Please design the vertical spindle that joins a C-shaped forearm carrier to the elbow housing of an assist arm. Measure downward from the upper face of the carrier's top plate.

That plate is 12 mm thick, with a 60 mm bore and six M8 threads on a 78 mm circle. A 60 × 80 × 8 lip seal runs on the spindle from 14 to 22 mm. Two 32010 bearings (50 bore, 20 wide) have the outer faces of their cones at 24 and 150 mm. A loose bush below the lower cone ends at 182 mm; a KM10 locknut with an MB10 tab washer presses on it and sets the bearings.

On top, the spindle carries a 5 mm brake disc with a 50.4 mm hole. Its caliper reaches 28 mm below the disc's mid-plane and passes over the carrier plate.

It carries 1.5 kN m of tilting, 1.2 kN downward and 72 N m of braking. Twenty a year.

The spindle must locate the carrier, carry two bearings and lift the disc clear. I turn it from tempered 42CrMo4 and grind the seats and the seal's track.

The head is 94 mm across and 28 thick. That puts the caliper's lower face 2.5 mm above the carrier plate. Six 9 mm holes let long M8 screws clamp disc, head and plate together, and a 50 mm pilot centres the disc.

Below the head, one 60 mm journal fits the plate's bore and also serves the seal. The bearing seats are 49.98 mm: the load turns with the spindle, so the cones can slide on and the nut can set them. Between the seats the shaft drops to 49 mm. Even if all 1.5 kN m bent that section, it would see 130 MPa.

The end has an M50 × 1.5 thread with a relief groove, and a keyway 6 wide and 3 deep for the washer's tab.

The part in CadQuery (millimetres):

```python
"""Elbow spindle."""

import cadquery as cq

CONE_PLAY = 0.02
SLIP = 0.04
SPINDLE_EDGE = 1
CLEAR = {4: 4.5, 5: 5.5, 6: 6.6, 8: 9, 10: 11, 16: 17.5, 20: 22}
ELBOW_BEARING, ELBOW_SEAL, ELBOW_NUT = (50, 80, 20, 15.5), (60, 80, 8), (50, 1.5, 70, 11, 1.25, 6)
WASHER_TAB, KEY_ROOM = {70: 3.5, 50: 2.5, 30: 2.5}, 0.5  # how far the tab of MB14, MB10 and MB6 stands in, and the keyway's room under it
SEAL_GAP, RELIEF_W = 2, 4
DISC_T = 5
EL_L = 146
EL_Z = 433
EL_SEAT = ELBOW_SEAL[2] + SEAL_GAP + ELBOW_BEARING[2]
EL_HEAD = 94
EL_HEAD_T = 28
EL_PILOT = 50
EL_BOLTS = 78
EL_GAP, EL_BUSH_PROUD = 2, 4  # between the housing and the carrier's plates, and of the bush under the bottom plate
TOP_T = 12
BOTTOM_T = 16
TOP_Z, BOTTOM_Z = EL_Z + EL_L + EL_GAP, EL_Z - EL_GAP - BOTTOM_T
EL_SPINDLE_Z = TOP_Z + TOP_T
EL_DISC_Z = EL_SPINDLE_Z + EL_HEAD_T
EL_BUSH_Z = BOTTOM_Z - EL_BUSH_PROUD


def contour(steps, c):
    """(r, z) along a turned face. steps: (diameter, z where it starts) in turn, then the z where the last ends.
    Outer corners are chamfered; a step under 1 mm is a gentle taper."""
    *rings, end = steps
    points = [(rings[0][0] / 2 - c, rings[0][1]), (rings[0][0] / 2, rings[0][1] + c)]
    for (before, _), (after, z) in zip(rings, rings[1:]):
        a, b = before / 2, after / 2
        rises = b > a
        if abs(b - a) < 1:
            points += [(a, z - 2), (b, z)] if rises else [(a, z), (b, z + 2)]
        else:
            points += [(a, z), (b - c, z), (b, z + c)] if rises else [(a, z - c), (a - c, z), (b, z)]
    return points + [(rings[-1][0] / 2, end - c), (rings[-1][0] / 2 - c, end)]


def turned(points):
    """A ring or shaft about Z, from half its section in the XZ plane."""
    return cq.Workplane("XZ").polyline(points).close().revolve(360, (0, 0, 0), (0, 1, 0))


def key_depth(nut):
    return WASHER_TAB[nut[0]] + KEY_ROOM


def key_slot(nut, top, length):
    """The keyway for a tab washer, down from a spindle's threaded end; it has its full width over that length."""
    d, key = nut[0], nut[5]
    return (
        cq.Workplane("YZ", origin=(d / 2 - key_depth(nut), 0, top))
        .slot2D(2 * length + key, key, 90)
        .extrude(key_depth(nut) + 1)
    )


def cone_seats(bearing, first, second, nut_at):
    """The steps of a spindle between the outer faces of its two cones, and on to the locknut's thread."""
    d, width = bearing[0], bearing[2]
    return [(d - CONE_PLAY, first), (d - 1, first + width), (d - CONE_PLAY, second - width), (d, nut_at + 1)]


def relief(nut, z):
    """The groove in which a spindle's thread ends."""
    r, root = nut[0] / 2 + 1, nut[0] / 2 - 0.8 * nut[1]
    return turned([(root, z), (r, z), (r, z + RELIEF_W), (root, z + RELIEF_W)])


EL_CONES = (EL_Z + EL_SEAT - ELBOW_BEARING[2], EL_Z + EL_L - EL_SEAT + ELBOW_BEARING[2])
EL_SEATS = [EL_DISC_Z - z for z in EL_CONES[::-1]]  # the spindle hangs head up: its z runs down from the disc
EL_NUT_AT = EL_DISC_Z - EL_BUSH_Z
EL_SPINDLE = [(EL_PILOT, -DISC_T), (EL_HEAD, 0), (ELBOW_SEAL[0] - SLIP, EL_HEAD_T), *cone_seats(ELBOW_BEARING, *EL_SEATS, EL_NUT_AT), EL_NUT_AT + 15]

bolt_holes = (
    cq.Workplane("XY")
    .polarArray(EL_BOLTS / 2, 30, 360, 6)
    .circle(CLEAR[8] / 2)
    .extrude(EL_HEAD_T)
)

result = (
    turned([(0, -DISC_T), *contour(EL_SPINDLE, SPINDLE_EDGE), (0, EL_SPINDLE[-1])])
    .cut(relief(ELBOW_NUT, EL_NUT_AT - RELIEF_W + 1))
    .cut(key_slot(ELBOW_NUT, EL_SPINDLE[-1], EL_SPINDLE[-1] - EL_NUT_AT))
    .cut(bolt_holes)
)
```
